Removable plates close the cable windows in a cabinet's floor, and each needs a seal that keeps out dust and splashed water to IP54. Measured from the window's middle, the plate is 580 x 148 mm and the window 540 x 108 mm; eight 5.5 mm tapping screws at ±93 and ±279 mm along and ±64 mm across draw the plate down until it stands 3.6 mm above the floor. The installer takes the plate out through the door to drill it, and the seal must come and go with it without falling into the window; 900 seals are needed a year.

This seal lies flat under a plate that is taken out and refitted, so I make it one closed frame of soft foam, glued to the plate. Cut from a single sheet, it has no joints at the corners where water could creep through.

The foam is 5 mm thick. In the gap of 3.6 mm it is squeezed by 1.4 / 5 = 28%, enough to follow a thin sheet floor that isn't quite flat.

The frame fills the whole 20 mm by which the plate overlaps the window. The screws go through the middle of its long sides, in holes of 6.6 mm, so their threads don't catch the foam. At least 6.7 mm of foam remains on either side of each hole.

A steel-rule die cuts outline, window and holes in one stroke, and is cheap enough for 900 a year.

The part in OpenSCAD (millimetres):

```openscad
// Gland gasket.

$fn = 96;

eps = 0.01;

CLEAR_M6 = 6.6;
GLAND_WINDOW = [540, 108];
GLAND_LAP = 20;
GLAND_FOAM = 5;
GLAND_SIZE = [for (side = GLAND_WINDOW) side + 2 * GLAND_LAP];
GLAND_SCREWS = [for (k = [-3, -1, 1, 3], s = [-1, 1]) [k * 93, s * 64]];


// Cylinders between two heights.
module rounds(diameter, z, places = [[0, 0]]) {
    for (p = places)
        translate([p.x, p.y, z[0]])
            cylinder(d = diameter, h = z[1] - z[0]);
}

// Rectangular pad or pocket with rounded corners, between two heights.
module pad(size, z, radius) {
    translate([0, 0, z[0]])
        linear_extrude(z[1] - z[0])
            offset(r = radius)
                square([size.x - 2 * radius, size.y - 2 * radius], center = true);
}


module gasket() {
    difference() {
        pad(GLAND_SIZE, [0, GLAND_FOAM], radius = 5);
        pad(GLAND_WINDOW, [-eps, GLAND_FOAM + eps], radius = 6);
        rounds(CLEAR_M6, [-eps, GLAND_FOAM + eps], GLAND_SCREWS);
    }
}

gasket();
```
